If the control fails, a robot arm's turret must run into a mechanical stop. This part is the striker on the turning side.

It sits under an aluminium ring, 15 mm thick, that turns with the arm. Measure radii from the turning axis and heights down from the ring's underside. The ring has a radial slot 16.04 mm wide and 5 deep. It starts at radius 85.8 with 3.5 mm corners and runs out through the rim at radius 111. Beyond radius 100 the ring is only a lug 24 mm wide. The ring may be drilled and tapped in the slot's floor.

The striker meets a steel tongue that spans radii 88 to 120 and starts 2 mm below the ring. The fixed neck inside has a radius of 84.2, and the fixed trough starts 15 mm below the ring. The tongue's face is flat and slides in a straight line. It is about 8.5° askew to the slot when the striker first touches it, and after 28 mm about as much the other way. The blow comes from either side and reaches about 16 kN. Splashes get in. We build 300 arms a year.

A 16 kN blow should go into the slot's flanks, not into the screws as shear. So the dog is a block 16 mm wide that fits the slot with 0.04 mm of play. It is milled from C45, blackened and oiled. Blackening alone does not keep off rust where splashes get in, so the oil must be renewed at each service.

It is 26 mm long with 3.5 mm corners that match the slot's end. The straight flank is 19 mm long, so 16,000 / (19 × 5) = 168 MPa presses on the aluminium on average. Beyond radius 100 only 4 mm of metal backs the flank and may yield, so the ring must be inspected after a stop.

That pressure holds only for a blow at the flank's middle. A flat side would meet the tongue askew, first on the inner corner and later on the outer, 9.5 mm from the middle. There the pressure would peak at 168 × (1 + 6 × 9.5 / 19) = 672 MPa, and the ring's 6061-T6 yields at about 276. So both sides are milled back by 10° either way from a ridge at radius 99, from 1.5 mm below the ring down. The blow still slants by up to 9°, which puts it 8 × tan 9° = 1.3 mm off the middle at the slot's centre line, and the peak is 168 × (1 + 6 × 1.3 / 19) = 237 MPa. It flattens the ridge a little, so the dog is inspected with the ring. Beside the screws' counterbores 1.6 mm of wall is left. At 17 mm high, 5 of them sunk, it reaches 12 mm below the ring. That gives 10 mm of overlap with the tongue and 3 mm of air above the trough.

Two M6 screws, 12 mm apart along the slot, hold it against tipping. Their heads lie in 10.5 mm counterbores, 6.5 deep, clear of the tongue's path. Just below the ring, where the sides fall back, about 288 mm² of steel is left, which sees 56 MPa in shear.

The model, in OpenSCAD:

```openscad
// Stop dog, drawn upside down: z = 0 lies on the slot's floor, 5 above the ring's underside, and z runs down. The origin is at radius 99, with x outward.

$fn = 96;
eps = 0.01;

clear = 6.6;  // M6

dog_size = [26, 16, 17];
dog_spots = [[6, 0], [-6, 0]];
dog_seat = 10.5;
dog_head = 10.5;
ridge_from = 6.5;
ridge_lean = 10;  // from 1.5 below the ring, both sides fall back by this many degrees either way from a ridge, which keeps the blow at the flank's middle
dog_round = 3.5;

module oblong(size, r) {
    hull()
        for (i = [-1, 1], j = [-1, 1])
            translate([i * (size[0] / 2 - r), j * (size[1] / 2 - r)])
                circle(r);
}

module screw_hole() {
    // screws
    translate([0, 0, -eps])
        cylinder(d = clear, h = dog_seat + 2 * eps);
    // screw heads
    translate([0, 0, dog_seat])
        cylinder(d = dog_head, h = dog_size[2] - dog_seat + eps);
}

module waste() {
    x = dog_size[0];  // the cut runs out past both ends
    y = dog_size[1] / 2;
    back = y - x * tan(ridge_lean);
    translate([0, 0, ridge_from])
        linear_extrude(dog_size[2])
            polygon([[0, y], [-x, back], [-x, x], [x, x], [x, back]]);
}

module stop_dog() {
    difference() {
        linear_extrude(dog_size[2])
            oblong(dog_size, dog_round);
        for (spot = dog_spots)
            translate(spot)
                screw_hole();
        for (turn = [0, 180])
            rotate(turn)
                waste();
    }
}

stop_dog();
```
